A table leg made from round steel tube, Ø80 with a 4 mm wall, needs an upper end by which it can be bolted on and taken off.

Requirements, from the tube's axis:
- It is welded square across the end of the tube. The far end is closed too, apart from a stud hole, and the finished leg is coated and baked.
- Above it lies a flat steel pad, 134 mm square, with four M10 threads on an 86 mm square.
- M10 × 20 socket screws enter from below, outside the tube. Their heads are Ø16. The pad is 12 mm thick and the screws must not come out of its top.
- It carries 11,000 N down the leg, and 500 N sideways at the foot, 680 mm below, when the table is pushed over a sill.

The down load goes straight from tube to pad, so the plate mainly has to hold the screws against the sideways push. That is 500 × 0.68 = 340 N m. Two screws 86 mm from the other pair take 2 kN each.

I cut it from 10 mm S355 plate, which welds well to the tube. Ten millimetres leaves 10 mm of the M10 × 20 screw in the pad, short of its top face.

The outline is 116 mm square with 10 mm corners, smaller than the pad, so nothing sticks out. The Ø11 holes lie 60.8 mm from the axis. A Ø16 head therefore stays 12.8 mm clear of the tube, which leaves room for the weld and the key.

A Ø20 hole in the middle lets hot air out of the tube during welding and baking.

CAD program (OpenSCAD, mm):

```openscad
// Leg plate.

$fn = 96;

leg_plate_w = 116;
leg_plate_t = 10;
leg_bolts = 86;
leg_bolt_clear = 11;  // M10
leg_vent = 20;
corner_r = 10;
eps = 0.01;

module rounded_square(w, r) {
    offset(r) square(w - 2 * r, center = true);
}

module leg_plate() {
    difference() {
        linear_extrude(leg_plate_t) rounded_square(leg_plate_w, corner_r);
        translate([0, 0, -eps])
            cylinder(d = leg_vent, h = leg_plate_t + 2 * eps);
        for (x = [-1, 1], y = [-1, 1])
            translate([x * leg_bolts / 2, y * leg_bolts / 2, -eps])
                cylinder(d = leg_bolt_clear, h = leg_plate_t + 2 * eps);
    }
}

leg_plate();
```
